Job: carry a clamp's screw spindle out from an upright rail, slide freely by hand, and lock on the rail by cocking as soon as the spindle pushes.

The datum is the rail's axis. The rail is 28 × 11 mm with 3 mm corner radii, dry steel. The spindle's axis lies 154 mm out from the rail's axis at the arm's underside, measured square to the spindle, in the plane of the rail's width. It leans 2° from the rail, lower end nearer. The spindle has a right-hand trapezoidal thread of 17 mm, root 12.6 mm, pitch 5 mm, flanks at 30° to each other, the groove 2.4 mm wide at the root. It is screwed in from above, led by a 12 mm ball. The threaded boss may be 24.5 mm high at most, or the spindle travels less than 64 mm.

The load is 5,000 N upward along the spindle. The lock must hold at a friction coefficient of 0.10. Expect spatter and knocks. We make 8,000 a year.

Locking sets the eye's height. The two biting edges may lie at most 2 × 0.10 × 154 = 31 mm apart; mine are about 22 mm apart, so the arm holds from 0.07. The opening is 28.3 × 11.3 mm, broached at 2° so that the whole arm leans with the spindle.

The beam works hardest about 62 mm from the rail's axis, where it carries 460 Nm on about 780 mm³, or 590 MPa. I therefore drop forge it in 42CrMo4 and temper it. The beam is deepest at a hump beside the eye and gets lower toward the tip, as the moment does. A hollow nearly 13 mm wide and 9 mm deep underneath saves about 70 g.

Forging asks for one parting plane, 7 mm above the underside, with 7° draft on the beam and 10° in the hollow. The trimmed flash stays as a 0.4 mm ridge.

The boss is 24.5 mm high. Its 13 mm bore lets the ball through and leaves about four full turns of thread, at some 14 MPa on the flanks when all of them are engaged.

CAD program (CadQuery, mm):

```python
"""Arm, from the rail's axis at the underside; z runs up along the spindle, 2° off the rail."""

from math import cos, radians, tan
import cadquery as cq

RAIL_W = 28
RAIL_T = 11
RAIL_R = 3
THROAT = 140
REACH = THROAT + RAIL_W / 2
TOE = 2  # the arm's tip leans down, against its play and bending under load
PARTING, DRAFT, CORNER_R = 7, 7, 1.5
RIDGE = [(-0.8, 0), (0, 0.4), (1.6, 0.4), (2.4, 0)]  # trimmed flash round beam and boss: height from the parting, how far proud
EYE_W, EYE_H, EYE_R = 27, 20, 4
EYE_FRONT, EYE_BLEND, EYE_NOSE, EYE_NOSE_W = 15, 25, 26, 23.4
EYE_PLAY = 0.3
EYE = [(0, 0.8, -22.7), (PARTING, 0, -23.5), (8.2, 0.15, -23.3), (9.6, 0.9, -21.7), (EYE_H, 3.1, -18.5)]
BEAM = [(9, 12, 0, 18, 19.5, 8),
        (16, 12, 0, 23, 24.5, 7.5),  # hump
        (26.5, 12, 0, 23, 24.5, 7.5),
        (44, 11.4, 0.1, 17.5, 22.3, 4.5),  # round back
        (62, 10.9, 0.3, 14.5, 21.4, 2.5),
        (100, 10.2, 0.7, 11.5, 20.7, 1),
        (133, 9.8, 1.2, 10.2, 20, 1),  # heel
        (136, 9.8, 0.2, 10.2, 20, 1),
        (140, 10, 0.2, 10.5, 21, 1),  # blend into the boss
        (144, 11, 0.2, 12, 23.5, 1),
        (148, 12.8, 0.2, 15, 24, 4)]
CREASES = [0, 1, 2, 6, 7, 10]  # rows of BEAM
HOLLOW_FROM, HOLLOW_TO, HOLLOW_W = 24, 130, 13
HOLLOW_H, HOLLOW_R, HOLLOW_DRAFT = 9, 4, 10
BOSS_D, BOSS_TOP_D, BOSS_H, BOSS_R = 28.5, 25, 24.5, 2
ROOT_D = 12.6
PITCH = 5
ROOT_W = 2.4
FLANK = 15
NUT_BORE, NUT_D, NUT_MOUTH, BACKLASH = 13, 17.5, 18, 0.3
NUT_GROOVE = [(r, (PITCH + BACKLASH - ROOT_W) / 2 - (r - ROOT_D / 2) * tan(radians(FLANK))) for r in (ROOT_D / 2, NUT_D / 2)]
GROOVE_Z = 3.5  # height at which the spindle's groove crosses +x
BALL_DROP = 30  # below the boss
NUT_Z = (GROOVE_Z + PITCH / 2 - BALL_DROP) % PITCH


def drafted(half_width, z):
    """A point on a forged wall that is half_width out at the parting."""
    return half_width - abs(z - PARTING) * tan(radians(DRAFT)), z


def ridge(half_width):
    return [drafted(half_width + proud, PARTING + rise) for rise, proud in RIDGE]


def beam_section(x, half_width, underside, shoulder, top, flat):
    low, high = drafted(half_width, underside), drafted(half_width, shoulder)
    bend = CORNER_R * tan(radians(45 - DRAFT / 2))  # from the sharp corner to where its rounding ends
    floor = low[0] - bend
    wall = [drafted(half_width, underside + bend * cos(radians(DRAFT))), *ridge(half_width), high]
    crown = 0.75 * high[0] + 0.25 * flat
    return (
        cq.Workplane("YZ", origin=(x, 0, 0))
        .moveTo(-floor, underside)
        .lineTo(floor, underside)
        .tangentArcPoint(wall[0], relative=False)
        .polyline(wall[1:], includeCurrent=True)
        .bezier([(crown, top), (flat, top)], includeCurrent=True)
        .lineTo(-flat, top)
        .bezier([(-crown, top), (-high[0], high[1])], includeCurrent=True)
        .polyline([(-y, z) for y, z in wall[-2::-1]], includeCurrent=True)
        .tangentArcPoint((-floor, underside), relative=False)
        .close()
        .val()
    )


def eye_section(z, inset, back):
    side = [(back, EYE_W / 2 - inset), (EYE_FRONT, EYE_W / 2 - inset), (EYE_NOSE, EYE_NOSE_W / 2 - inset)]
    outline = [(x, -y) for x, y in side] + side[::-1]
    section = (
        cq.Sketch()
        .polygon(outline + outline[:1])
        .vertices(">>X[1]")
        .fillet(EYE_BLEND)
        .reset()
        .vertices("<X")
        .fillet(EYE_R)
        .reset()
    )
    return section.moved(cq.Location((0, 0, z)))


def arm_hollow():
    return (
        cq.Workplane("XY", origin=((HOLLOW_FROM + HOLLOW_TO) / 2, 0, -1))
        .slot2D(HOLLOW_TO - HOLLOW_FROM, HOLLOW_W)
        .extrude(HOLLOW_H + 1, taper=HOLLOW_DRAFT)
        .edges(">Z")
        .fillet(HOLLOW_R)
    )


def arm_forging():
    sections = [beam_section(*row) for row in BEAM]
    # Eye
    arm = (
        cq.Workplane("XY")
        .placeSketch(*[eye_section(*row) for row in EYE])
        .loft(ruled=True)
        .edges("<Z or >Z")
        .fillet(CORNER_R)
    )
    # Beam
    for first, last in zip(CREASES, CREASES[1:]):
        arm = arm.union(cq.Solid.makeLoft(sections[first:last + 1]))
    # Boss
    half = (
        cq.Sketch()
        .polygon([(0, 0), drafted(BOSS_D / 2, 0), *ridge(BOSS_D / 2), (BOSS_TOP_D / 2, BOSS_H), (0, BOSS_H), (0, 0)])
        .vertices("(<Y or >Y) and (not <X)")
        .fillet(BOSS_R)
        .reset()
    )
    boss = cq.Workplane("XZ", origin=(REACH, 0, 0)).placeSketch(half).revolve(360, (0, 0, 0), (0, 1, 0))
    return arm.union(boss).cut(arm_hollow())


def thread_turn(flank):
    """One right-hand turn of a groove, from its flank as (radius, half width)."""
    return (
        cq.Workplane("XZ")
        .polyline([(r, -w) for r, w in flank] + flank[::-1])
        .close()
        .sweep(cq.Wire.makeHelix(PITCH, PITCH, ROOT_D / 2), isFrenet=True)
    )


forging, groove = arm_forging(), thread_turn(NUT_GROOVE)
rail = (
    cq.Workplane("XY")
    .box(RAIL_W + EYE_PLAY, RAIL_T + EYE_PLAY, 4 * EYE_H)
    .edges("|Z")
    .fillet(RAIL_R)
    .rotate((0, 0, 0), (0, 1, 0), -TOE)
)
arm = (
    forging.cut(rail)
    .copyWorkplane(cq.Workplane("XY", origin=(REACH, 0, BOSS_H)))
    .cskHole(NUT_BORE, NUT_MOUTH, 90)
    .copyWorkplane(cq.Workplane(cq.Plane((REACH, 0, 0), (1, 0, 0), (0, 0, -1))))
    .cskHole(NUT_BORE, NUT_MOUTH, 90)
)
for z in range(-PITCH, int(BOSS_H) + PITCH, PITCH):
    arm = arm.cut(groove.translate((REACH, 0, NUT_Z + z)))

result = arm
```
